A round heating element must be held in the middle of a rectangular, mica-lined channel while cement is cast round it, by one piece at each end, so 40,000 a year. The channel is 22.35 x 21.9 mm clear, with 1.5 mm corner radii. The element ends in a steel cap of 16.72 mm diameter. Measured from the cap's outer face, there is 5 mm of room outward at the tighter end, and a live wire lies round the cap from 4 mm inward. A 1.1 mm conductor leaves one end on the axis, through a 10 mm hole in the cap there, with up to 800 V between the two. At that end one corner holds a terminal pin and the opposite one must pass a 5 mm filling lance; at both ends cement must flow to and from the 10 mm bore behind the cap. Expect 800 V and 310 °C.

Two opposite corners must stay open, so the piece is a bar across the other two, not a full plate. Steatite insulates at this heat, and at 40,000 a year it can be dry-pressed and used as fired, if all features open along the pressing direction.

- **Bar:** 5 mm wide, 27.2 mm long with round ends, and 8 mm thick. Lying diagonally it spans 20.7 mm each way. The 1.2 mm of play in height takes up firing tolerance, and a 1 mm chamfer leads it in.
- **Socket:** 17.32 mm in diameter and 3 mm deep, so it centres the cap and stops short of the wire.
- **Well:** 10 mm in diameter, 2 mm deeper. It is wider than the bar, so it opens to both sides, and cement can pass to or from the core. 3 mm of floor remains.
- **Hole:** 1.7 mm, for the conductor. One shape serves both ends.

CAD program (build123d, mm):

```python
"""End plate. Spans two corners of the channel and centres a cap; the other two corners stay open for the cement.

Z = 0 is the plate's outer face and +Z points towards the element; the cap's outer face seats at Z = 5.
"""

from build123d import *

HEIGHT = 27
WALL = 2
BORE_H = HEIGHT - 2 * WALL
CORE_D = 16
CORE_BORE = 10
CAP_T = 0.4
CAP_GRIP = 0.08  # interference: each cap is pressed on until its floor meets the core
PIN_D = 1.1
CAP_D = CORE_D - CAP_GRIP + 2 * CAP_T
LINER_T = 0.5
LINER_PLAY = 0.1
PLATE_W, PLATE_FLOOR, PLATE_PLAY, PLATE_CHAMFER = 5, 5, 1.2, 1
SOCKET_DEPTH, SOCKET_PLAY = 3, 0.6
WELL_DEPTH = 2  # opens the core's bore to both sides of the plate, and lengthens the creepage from cap to conductor
LINER_H = BORE_H - LINER_PLAY
ROOM_H = LINER_H - 2 * LINER_T
PLATE_T = PLATE_FLOOR + SOCKET_DEPTH
PLATE_TIP = Vector(1, -1) * (ROOM_H - PLATE_PLAY - PLATE_W) / 2

with BuildPart() as plate:
    with BuildSketch():
        SlotCenterPoint((0, 0), PLATE_TIP, PLATE_W)
    extrude(amount=PLATE_T)
    chamfer(plate.edges().group_by(Axis.Z)[0], PLATE_CHAMFER)
    with Locations((0, 0, PLATE_T)):
        CounterBoreHole(CORE_BORE / 2, (CAP_D + SOCKET_PLAY) / 2, SOCKET_DEPTH, SOCKET_DEPTH + WELL_DEPTH)
    Hole((PIN_D + SOCKET_PLAY) / 2)

result = plate.part
```
